In a spring-closed holding brake, this plate is pushed by six springs of 38 N on a 51.5 mm circle against a friction ring of 39 to 46 mm diameter, and pulled back 0.12 mm by an electromagnet. The magnet's poles are two rings about the shaft axis, 16 to 29 mm and 45 to 58 mm in diameter. The plate slides on three fixed 4.9 mm pillars on a 52 mm circle at 45, 165 and 290 degrees, which take its half of up to 3.9 N m. Posts pass it from 24.2 mm radius outward, 12 mm wide at 126 degrees and 6.5 mm wide at 315. The shaft is 14.8 mm, the housing bore 63 mm, and 10,000 are needed a year.

The plate is both magnet iron and rubbing face, so I use low-carbon DC01, blanked and then ground on both faces. Its 4 mm thickness sets the air gap and is held to 0.008 mm either way.

Flux enters over the inner pole and must cross the plate on the 29 mm circle. There, 4 mm gives 364 mm² of iron, against 433 mm² of pole covered. The 60 mm outside covers the outer pole and keeps 1.5 mm from the housing; the 17 mm bore clears the shaft by 1.1 mm.

Three holes are reamed to 5 mm, 0.1 mm over the pillars: free to slide, with 0.2 degrees of play. Half the torque, 1.95 N m, is 75 N at 26 mm radius. Even one pillar alone would see under 4 MPa. Two notches, open to the rim from 23.5 mm radius and 13.7 and 8.3 mm wide, let the posts pass. The uneven pillar angles let the plate go on only one way.

The part in CadQuery (millimetres):

```python
"""Armature."""

import math

import cadquery as cq

FRAME = 70
HALF = FRAME / 2
PTC_ANGLE = 315
POWER_POST_ANGLE, POWER_POST_PINS, PTC_POST_PINS = 126, (-3.96, 0, 3.96), (-1.25, 1.25)  # crimp plugs of pitch 3.96 and 2.5
POSTS = ((POWER_POST_ANGLE, POWER_POST_PINS), (PTC_ANGLE, PTC_POST_PINS))
CHANNEL_R, CHANNEL_SIDE, CHANNEL_CORNER = 23.5, 2.9, 3.2  # their way through the brake's rim
BRAKE_PCD, LUG_ANGLES = 52, (45, 165, 290)  # uneven, so that each plate fits one way only
ARMATURE_D = 60
ARMATURE_T = 4
ARMATURE_BORE = 17
GUIDE_D = 5


def lugs(radius):
    return [
        (radius * math.cos(math.radians(angle)), radius * math.sin(math.radians(angle)))
        for angle in LUG_ANGLES
    ]


def post_channels(height):
    channels = cq.Workplane("XY")
    for angle, pins in POSTS:
        channel = (
            cq.Workplane("XY")
            .box(HALF, 2 * (max(pins) + CHANNEL_SIDE), height, centered=(False, True, False))
            .edges("|Z")
            .fillet(CHANNEL_CORNER)
            .translate((CHANNEL_R, 0, 0))
            .rotate((0, 0, 0), (0, 0, 1), angle)
        )
        channels = channels.add(channel)
    return channels.combine()


outside = ARMATURE_D
bore = ARMATURE_BORE
thickness = ARMATURE_T
hole = GUIDE_D

channels = post_channels(thickness)
plate = (
    cq.Workplane("XY")
    .circle(outside / 2)
    .circle(bore / 2)
    .pushPoints(lugs(BRAKE_PCD / 2))
    .circle(hole / 2)
    .extrude(thickness)
    .cut(channels)
)

result = plate
```
